- A soft, bright cover for the outer side of a robot's elbow, where people and benches get bumped first.
- It lies on a painted metal barrel. From the end face at 0 the barrel is 124 across up to 20, then narrows in a long arc to 115 at 166.
- At 0 a rubber ring rubs on the end face; at 166 a removable cap begins. Keep off both.
- On the far side a branch 120 across leaves the barrel. Its edge stays 13 mm beyond the plane through the barrel's axis.
- Loads: knocks, hands and daily wiping. It must not peel at the edges.
- 200 a year.

TPU is soft enough for a bump and tough enough to be wiped for years, and it moulds in one shot.

The inside follows the barrel exactly, so adhesive film can hold it all over. The pad runs from 10 to 163 and stays off the end face and the cap. It wraps 5.5 past the widest line, well short of the branch. The mouth is then 123.5 wide on a 124 barrel: the pad springs on, and its edges lie against the metal. The same small undercut flexes out of the mould.

It is 1.8 thick along a rim 4.5 wide and a spine 4 wide. The two fields between are sunk by 0.6. The thicker border stiffens the edge, which is where peeling would start. Cut and rounded corners leave no sharp tip to lift.

CAD program (FreeCAD, mm):

```python
"""Elbow pad."""

import FreeCAD as App
import Part
from FreeCAD import Vector

CAP_H = 7


class Joint:
    """A joint's sizes. z runs from the housing's output face toward its cap, x along its branch."""

    def __init__(s):
        s.rim_z = s.length - CAP_H


class Large(Joint):
    r, top_r, length, straight = 62, 57.5, 173, 20


LARGE = Large()
PAD_T, PAD_RIM, PAD_SUNK, PAD_WRAP = 1.8, 4.5, 0.6, 5.5
ELBOW_PAD = (10, 163, 24, 4)  # from, to, corner, width of the smooth spine


def barrel(j, grown=0):
    """A housing's barrel: straight, then narrowing in a long arc."""
    r, top_r = j.r + grown, j.top_r + grown
    start, end = Vector(r, 0, j.straight), Vector(top_r, 0, j.rim_z)
    sides = Part.makePolygon([start, Vector(r, 0, 0), Vector(0, 0, 0), Vector(0, 0, j.rim_z), end])
    arc = Part.BezierCurve()
    arc.setPoles([end, Vector(r, 0, (j.straight + j.rim_z) / 2), start])
    section = Part.Face(Part.Wire(sides.Edges + [arc.toShape()]))
    return section.revolve(Vector(0, 0, 0), Vector(0, 0, 1), 360)


def pad_outline(j, sizes, inset):
    """Seen along y: the pad wraps a little over half the barrel, with cut corners."""
    z0, z1, x, cut = sizes[0] + inset, sizes[1] - inset, PAD_WRAP - inset, sizes[2] - 0.6 * inset
    points = [(-2 * j.r, z0), (x - cut, z0), (x, z0 + cut), (x, z1 - cut), (x - cut, z1), (-2 * j.r, z1)]
    outline = Part.makePolygon([Vector(px, -2 * j.r, pz) for px, pz in points + points[:1]])
    block = Part.Face(outline).extrude(Vector(0, 4 * j.r, 0))
    return block.makeFillet(12 - inset, [e for e in block.Edges if e.BoundBox.YLength > j.r])


j = LARGE
sizes = ELBOW_PAD

pad = barrel(j, PAD_T).cut(barrel(j)).common(pad_outline(j, sizes, 0))

# sunk fields on both sides of the spine; they get a fine grain, which is etched into the mould and not drawn
spine = Part.makeBox(6 * j.r, sizes[3], sizes[1], Vector(-3 * j.r, -sizes[3] / 2, 0))
fields = pad_outline(j, sizes, PAD_RIM).cut(spine).cut(barrel(j, PAD_T - PAD_SUNK))

result = pad.cut(fields).removeSplitter()
Part.show(result)
```
